- What it does: spans a pallet lane between two rack uprights and carries both of the lane's rails.
- Datum: lane centreline, and the ledge on which the shuttle's wheels run.
- Uprights: inner sides 695 either side of the centreline.
- Rail brackets: stand on the beam from 434 to 550 each side; their feet are 56 below the ledge.
- End plates: lie on the beam's front face from 440 outward, and reach bolts in the uprights at 720 from the centreline, 150 above and 150 below the ledge.
- Load on each side, from a laden shuttle next to a stored pallet: 6.2 kN at 457 and 3.2 kN at 523.
- Room below: 370 under the ledge before the load of the next level down.
- Indoors; the rack is taken down and rebuilt each season.
- 1,200 a year.

With 1,200 a year, every operation saved on this beam counts. It is a plain length of S235 hollow section, sawn square to 1,387, give or take 1. The space between the uprights is 1,390; a beam of that full length would have no play for the saw's tolerance or for paint, and could jam at every rebuild. At 1,387 about 1.5 is free at each end, and the end plates bridge the gap. It has no holes, since brackets and end plates are welded to it.

The size is 50 x 50 x 4, with a section modulus of about 9.5 cm³. If the ends could turn freely at the bolts, the moment would be 6.2 x 0.263 + 3.2 x 0.197 = 2.3 kN m, or about 240 MPa. That is past the 235 yield.

The end plates' bolts stand 300 apart in height, so the ends are held against turning. With perfectly stiff ends the middle would see only about 40 MPa, and the end plates would take most of the moment. The real joint lies between the two and needs a load test. A flat top seats the brackets, and a flat front takes the end plates.

CAD program (CadQuery, mm):

```python
"""Upper beam. The origin is the beam's middle, on the lane's centreline and 81 below the ledge; x runs across the lane, z up."""

import cadquery as cq

RACK_SPAN = 1390
END_GAP = 1.5  # at each end, for the saw's tolerance and paint; the end plates bridge it
UPPER_BEAM = (50, 50, 4)


def plain_beam(size, length):
    """EN 10219 hollow section: width, height, wall."""
    w, h, wall = size
    outer = (
        cq.Workplane("YZ")
        .rect(w, h)
        .extrude(length / 2, both=True)
        .edges("|X")
        .fillet(2 * wall)
    )
    inner = (
        cq.Workplane("YZ")
        .rect(w - 2 * wall, h - 2 * wall)
        .extrude(length / 2, both=True)
        .edges("|X")
        .fillet(wall)
    )
    return outer.cut(inner)


def make_upper_beam():
    return plain_beam(UPPER_BEAM, RACK_SPAN - 2 * END_GAP)


result = make_upper_beam()
```
